At the front end of a long shaft inside a robot's forearm, this gear hands up to 26 N m to a 41-tooth wheel of module 1.5, 10 mm wide, whose axis is 57 mm away. From the shaft's 16 mm shoulder forward, the seat is 14.03 mm thick and 14 mm long, with a 5 mm key that stands 2 mm proud; a hollow shaft 25 mm thick ends 1 mm behind the shoulder and a wall stands 13 mm ahead of it. Two bearing caps stand 1.8 mm out of that wall and reach to 25.5 mm from the shaft's axis. When the wrist is slid on, a second 41-tooth wheel at the same distance passes lengthwise through this gear's teeth; everything runs in oil, and the yearly number is 1,500.

The tooth count follows from the centre distance: 2 x 57 / 1.5 - 41 = 35. Because another wheel must pass through lengthwise, nothing may stand out beyond the tooth roots. A smaller hub would let it pass, but there is no room for one, with 1 mm behind the gear and 3 mm ahead. The gear is therefore a plain disc, 55.5 mm over the tips and 10 mm wide, without hub or flange. It leaves 3 mm to the wall and 1.2 mm to the caps.

At 26 N m the teeth carry 26 / 0.02625 = 990 N, or about 180 MPa at the root. Strength would allow a narrower gear, but 10 mm uses the mate's full width and gives the press fit its length.

The bore is ground to 14.00 mm, which gives 0.03 mm of interference on the seat, and a keyway backs that up. From the keyway's floor to the tooth root 15 mm remain.

16MnCr5 is turned, hobbed and case hardened, so the flanks last as long as those of the hardened mate. The bore is ground after hardening, since heat moves it.

CAD program (CadQuery, mm):

```python
"""Wrist gear 6."""

import math
import cadquery as cq


def polar(r, angle, centre=(0, 0)):
    return centre[0] + r * math.cos(math.radians(angle)), centre[1] + r * math.sin(math.radians(angle))


EDGE = 0.5
BACKLASH = 0.04
KEY_14 = (5, 5, 8, 3)
KEY_ROOM = 0.3

module, count = 1.5, 35
start, end = 0, 10
bore = 14
tip = module * (count + 2)
thinned = BACKLASH * module / 2  # What comes off each tooth: half the mesh's backlash.


def gap_angle(r):
    """Half the angle of a 20 degree involute tooth gap at radius r."""
    def involute(angle):
        return math.tan(angle) - angle
    base = module * count / 2 * math.cos(math.radians(20))
    return math.degrees((math.pi / 2 + thinned / module) / count - involute(math.radians(20)) + involute(math.acos(min(base / r, 1))))


def tooth_gaps():
    """All that the hob takes away; a tooth stands on +x."""
    pitch = module * count / 2
    root, out = pitch - 1.25 * module, pitch + 1.1 * module
    foot = max(pitch * math.cos(math.radians(20)), root + 0.3 * module)
    flank = [(r, gap_angle(r)) for r in (foot, (foot + out) / 2, out)]
    floor = flank[0][1] - math.degrees(0.2 * module / root)
    gaps = (
        cq.Workplane("XY", origin=(0, 0, start))
        .circle(out + 2)
        .moveTo(*polar(out, 0.5 * 360 / count - flank[2][1]))
    )
    for k in range(count):
        middle = (k + 0.5) * 360 / count
        before, after = ([polar(r, middle + s * a) for r, a in flank] for s in (-1, 1))
        gaps = (
            gaps.threePointArc(before[1], before[0])
            .lineTo(*polar(root, middle - floor))
            .lineTo(*polar(root, middle + floor))
            .lineTo(*after[0])
            .threePointArc(after[1], after[2])
        )
        if k < count - 1:
            gaps = gaps.lineTo(*polar(out, middle + 360 / count - flank[2][1]))
    return gaps.close().extrude(end - start)


def keyway(key):
    width, height, _, sunk = key
    return (
        cq.Workplane("XY", origin=(0, 0, start))
        .box(bore / 2 + height - sunk + KEY_ROOM, width, end - start, centered=(False, True, False))
    )


blank = (
    cq.Workplane("XY", origin=(0, 0, start))
    .circle(tip / 2)
    .circle(bore / 2)
    .extrude(end - start)
    .faces("<Z or >Z")
    .edges()
    .chamfer(EDGE)
)

result = blank.cut(keyway(KEY_14)).cut(tooth_gaps())
```
